- Job: a soft, non-slip back for the pistol grip of a hand clamp, where the palm pushes while the fingers squeeze with up to 450 N.
- Grip: hard glass-filled nylon, 25 mm wide, with a round back of 13.2 mm radius. Its wall is 4.2 mm thick and must keep at least 2.5 mm under the strap.
- The back follows a 14 mm hollow at the neck, then a long 220 mm arc. It runs from 39 to 141 mm below the clamp's bar axis.
- The outer surface must continue the grip's own, with no edge under the palm.
- Sweat, glue and dust; it must not peel or creep round.
- 50,000 a year.

The palm needs friction and a little give, so the strap is TPE, moulded as a second shot onto the grip. That needs no glue or separate fitting, but the grade must be one made to bond to glass-filled PA6. Common TPE does not stick to nylon, and the step has no undercut or hole to hold the strap if the bond fails.

It is 1.6 mm thick, which leaves 2.6 mm of the grip's wall. It fills a step from 53 to 134 mm below the bar's axis and reaches 8 mm forward from the back. Ending at a step gives the soft material a full edge instead of a feather that could peel.

Four ring grooves, 0.5 mm deep, cross the upper part. Below them lie 17 staggered rows of diamond dimples, 0.45 mm deep, which give the skin edges to hold. At least 1.1 mm of TPE remains under the pattern. The dimples are shallow and their flanks slope at 45°, so the soft skin can strip off the two mould halves.

CAD program (FreeCAD, mm):

```python
"""Grip strap."""

from math import atan2, cos, degrees, hypot, radians, sin, sqrt, tan

import FreeCAD as App
import Part
from FreeCAD import Vector

HALF = 13
GRIP_R = 13.2
NECK_AT, NECK_R, BACK_R, RAKE = (-139.6, -50.5), 14, 220, 21
BACK_AT = (
    NECK_AT[0] + (NECK_R + BACK_R) * cos(radians(RAKE)),
    NECK_AT[1] - (NECK_R + BACK_R) * sin(radians(RAKE)),
)
STRAP_T, STRAP_REACH, STRAP_Y = 1.6, 8, (-134, -53)
RING_ANGLES, RING_ROUND = [19.8, 17.7, 15.6, 13.8], 60
CHEQUER_FROM, CHEQUER_STEP, CHEQUER_ROWS, CHEQUER_ROUND = 2.2, 0.62, 17, 18

X, Y, Z = Vector(1, 0, 0), Vector(0, 1, 0), Vector(0, 0, 1)


def grip_round(at, radius, inward, start, sweep):
    """A layer of the grip's round back, STRAP_T thick, turned about the point at."""
    mid, inner = radius + inward * GRIP_R, GRIP_R - STRAP_T
    a, b = Vector(mid, 0, GRIP_R), Vector(mid, 0, -GRIP_R)
    c, d = Vector(mid, 0, -inner), Vector(mid, 0, inner)
    profile = Part.Wire([
        Part.Arc(a, Vector(radius, 0, 0), b).toShape(),
        Part.makeLine(b, c),
        Part.Arc(c, Vector(radius + inward * STRAP_T, 0, 0), d).toShape(),
        Part.makeLine(d, a),
    ])
    layer = Part.Face(profile).revolve(Vector(), Z, sweep)
    layer.Placement = App.Placement(Vector(*at, 0), App.Rotation(Z, start))
    return layer


def strap_bed():
    """A block across the grip with the step's outline in side view; it bounds the strap."""
    y0, y1 = STRAP_Y
    reach, fillet = BACK_R - STRAP_REACH, 3
    inset = HALF * tan(radians(2))

    side = Part.makePolygon([
        Vector(-160, y0, -HALF),
        Vector(-160, y1, -HALF),
        Vector(-160, y1 - inset, 0),
        Vector(-160, y0 + inset, 0),
        Vector(-160, y0, -HALF),
    ])
    half = Part.Face(side).extrude(Vector(60, 0, 0))
    half = half.cut(Part.makeCone(reach, reach + inset, HALF, Vector(*BACK_AT, -HALF), Z))

    # Round the two corners beside the back; the radius shrinks with the taper
    for y, top in ((y0 + fillet, False), (y1 - fillet, True)):
        x = BACK_AT[0] - sqrt((reach + fillet) ** 2 - (y - BACK_AT[1]) ** 2)
        to_back = degrees(atan2(BACK_AT[1] - y, BACK_AT[0] - x))
        start, end = (to_back, 90) if top else (-90, to_back)
        at = Vector(x, y, -HALF)
        corner = Part.makeCylinder(2 * fillet, HALF, at, Z, end - start)
        rounding = Part.makeCone(fillet, fillet - inset, HALF, at, Z, end - start)
        half = half.cut(corner.rotated(at, Z, start)).fuse(rounding.rotated(at, Z, start))

    return half.fuse(half.mirror(Vector(), Z))


def grip_pattern():
    """Four ring grooves above a chequered field."""
    def placed(shape, angle, turn):
        section = App.Placement(Vector(*BACK_AT, 0), App.Rotation(Z, 180 - angle))
        across = App.Placement(Vector(BACK_R - GRIP_R, 0, 0), App.Rotation(Y, turn))
        moved = shape.copy()
        moved.Placement = section * across
        return moved

    circle = Part.Circle(Vector(GRIP_R + 0.2, 0, 0), Z, 0.7).toShape()
    ring = Part.Face(Part.Wire([circle])).revolve(Vector(), Y, 2 * RING_ROUND)

    # The dimple is a tapered diamond, where two crossing V-sided bars overlap
    wide, high, depth = 1.9, 2.2, 0.6
    top = GRIP_R + 0.15
    flat = wide * high / hypot(wide, high)
    bar = Part.Face(Part.makePolygon([
        Vector(top, -flat, -4),
        Vector(top, flat, -4),
        Vector(top - depth, flat - depth, -4),
        Vector(top - depth, depth - flat, -4),
        Vector(top, -flat, -4),
    ])).extrude(Vector(0, 0, 8))
    lean = degrees(atan2(high, wide))
    dimple = bar.rotated(Vector(), X, lean).common(bar.rotated(Vector(), X, -lean)).Solids[0]

    cuts = [placed(ring, angle, -RING_ROUND) for angle in RING_ANGLES]
    for row in range(CHEQUER_ROWS):
        count = 6 + row % 2
        angle = CHEQUER_FROM + row * CHEQUER_STEP
        for k in range(count):
            cuts.append(placed(dimple, angle, (k - (count - 1) / 2) * CHEQUER_ROUND))
    return Part.makeCompound(cuts)


strap = (
    grip_round(BACK_AT, BACK_R, -1, 180 - RAKE, RAKE + 7)
    .fuse(grip_round(NECK_AT, NECK_R, 1, -RAKE, RAKE))
    .common(strap_bed())
    .cut(grip_pattern())
)

result = max(strap.Solids, key=lambda s: s.Volume)
Part.show(result)
```
